On a carton gripper, four suction cups lift card sheets, and each hangs on an upright sprung stem that this part holds beside a vertical plate. The stem has an M12 thread 34 mm long and must stand 25 mm out from the plate. The plate has two M5 threads, level with each other and 34 mm apart, with the stem midway between them. Some of the plates are only 10 mm thick with a rubber facing on the far side, so no screw may come through. A cup pulls about 40 N. That makes 6,000 a year, indoors.

Forty newtons at 25 mm is 1 N m, so strength decides nothing here; simple making does. A block sawn from aluminium flat bar needs only three holes, where a bent bracket would need a nut and would flex under the stem.

The block is 50 wide, 26 high and stands 40 mm out. The M12 thread runs through the full 26 mm, which guides the stem upright and leaves 8 mm of its thread for adjustment. The two M5 screws pass on either side of it, with 6 mm of metal between their head bores and the thread.

Their heads are sunk 24 mm deep, so 16 mm of block is clamped. A standard 25 mm screw then enters the plate by 9 mm and stops short of the rubber behind a 10 mm plate. The block is tumbled and anodised.

The model, in CadQuery:

```python
"""Cup holder. z = 0 lies on the plate and z points out from it; y is up, along the stem."""

import cadquery as cq

CLEAR = 5.5  # M5 screw
SINK = 10
STEM_THREAD = 12

CUP_BLOCK = (50, 26, 40)
CUP_OUT = 25

holder = (
    cq.Workplane("XY")
    .box(*CUP_BLOCK, centered=(True, True, False))
    # screws
    .faces(">Z")
    .workplane(origin=(0, 0, 0))
    .pushPoints([(-17, 0), (17, 0)])
    .cboreHole(CLEAR, SINK, 24)
    # stem
    .faces(">Y")
    .workplane(origin=(0, 0, CUP_OUT))
    .hole(STEM_THREAD)
)

result = holder
```
